Design the end column of a three-legged transformer core, two to a core and 80 a year, which leads the 60 Hz flux of 25 V a turn through a round coil at 1.5 to 1.7 T. Measured from the column's middle, the centrelines of the upper and lower yokes cross its own at ±765 mm; the yokes continue its section strip for strip, and are cut at 45° through those crossings. The coil's bore is 320 mm in diameter from −585 to +575 mm, and inside it two tie plates with 60 mm wide insulating liners leave 282.4 mm between them and take the clamps' vertical pull.

A round bore asks for a nearly round core, but the core has to be stacked from flat strip. I use five widths, 280, 250, 210, 160 and 100 mm, whose corners all lie on a circle of about 300 mm. That leaves 10 mm to the bore and fills 90% of the circle, 638 cm². With 96% of it steel, the flux density is 25/(4.44 × 60 × 0.0613) = 1.53 T. A plain square in the same circle would have only 450 cm² and need 2.17 T, which saturates the steel.

The stack ends at 282 mm, so it just passes between the tie plates' liners.

The strips are grain-oriented steel, 0.3 mm thick, sheared to 45° at both ends so that the flux stays close to the rolling direction as it turns into the yokes. The widest are 1810 mm long on the outer edge and 1250 mm on the inner one. The stack is painted against rust.

The part in CadQuery (millimetres):

```python
"""Outer leg."""

import cadquery as cq

PACKETS = [(280, 108), (250, 165), (210, 213), (160, 252), (100, 282)]  # width of strip, stack over that step
YOKE_PITCH = 1530


def laminated(strip):
    """Packets of mitred strips, stacked along x; strip(h) is the outline of one of half-width h."""
    part = cq.Workplane("YZ")
    for width, stack in PACKETS:
        part = part.union(
            cq.Workplane("YZ").polyline(strip(width / 2)).close().extrude(stack / 2, both=True)
        )
    return part


end = YOKE_PITCH / 2

result = laminated(lambda h: [(h, -end - h), (h, end + h), (-h, end - h), (-h, h - end)])
```
